A floor-standing machine of 680 kg can tip backwards when its gantry brakes, so its two rear levelling feet must stand behind the frame. Design the piece that carries one foot.

The frame's corner is made of 90 mm square steel tube with 6 mm corner radii: one tube runs forward along the side, one runs across the rear. Their flat undersides are 100 mm above the floor. Measured from the corner's outer faces, the foot's axis lies 140 mm behind the rear face and 45 mm inboard of the side face. The foot has an M16 stem and a 70 mm base, and its lowest 40 mm must stay free.

With 40 kg of work aboard, each rear foot carries 3.5 kN at the point of tipping. The floor is wet at times. We need 120 a year.

The foot pushes up behind the frame, so this is a short cantilever. A flat plate does it: S235, cut by laser, tapped, welded under the corner and painted with the frame.

The plate is 90 mm wide like the tube and 320 mm long, with 154 mm under the frame to spread the weld. The tube's flat ends 6 mm before its rear face, so the lever is 146 mm and the moment 3.5 kN x 146 mm = 511 N m. At 16 mm thick the section modulus is 90 x 16² / 6 = 3,840 mm³, and the stress is 133 MPa. A 12 mm plate would see 237 MPa, above the steel's yield.

The M16 thread goes right through, so it engages over one diameter and the stem can rise behind the frame. Its centre is 26 mm from the plate's end. The corners are rounded to 10 mm, because the end sticks out where people walk.

The part in CadQuery (millimetres):

```python
"""Outrigger. The origin is the middle of its underside, with y to the rear and z up.

REAR_FOOT_Y and OUTRIGGER_Y count from the frame's front, which lies 760 before its rear face.
"""

import cadquery as cq

TUBE = 90
FOOT_PLATE_T = 16
FOOT_Y = 26
OUTRIGGER_L, REAR_FOOT_Y = 320, 900  # the rear feet stand behind the frame, against the gantry's braking
OUTRIGGER_Y = REAR_FOOT_Y + FOOT_Y - OUTRIGGER_L / 2

result = (
    cq.Workplane("XY")
    .box(TUBE, OUTRIGGER_L, FOOT_PLATE_T, centered=(True, True, False))
    .edges("|Z")
    .fillet(10)
    .faces(">Z")
    .workplane(origin=(0, REAR_FOOT_Y - OUTRIGGER_Y, 0))
    .hole(16)
)
```
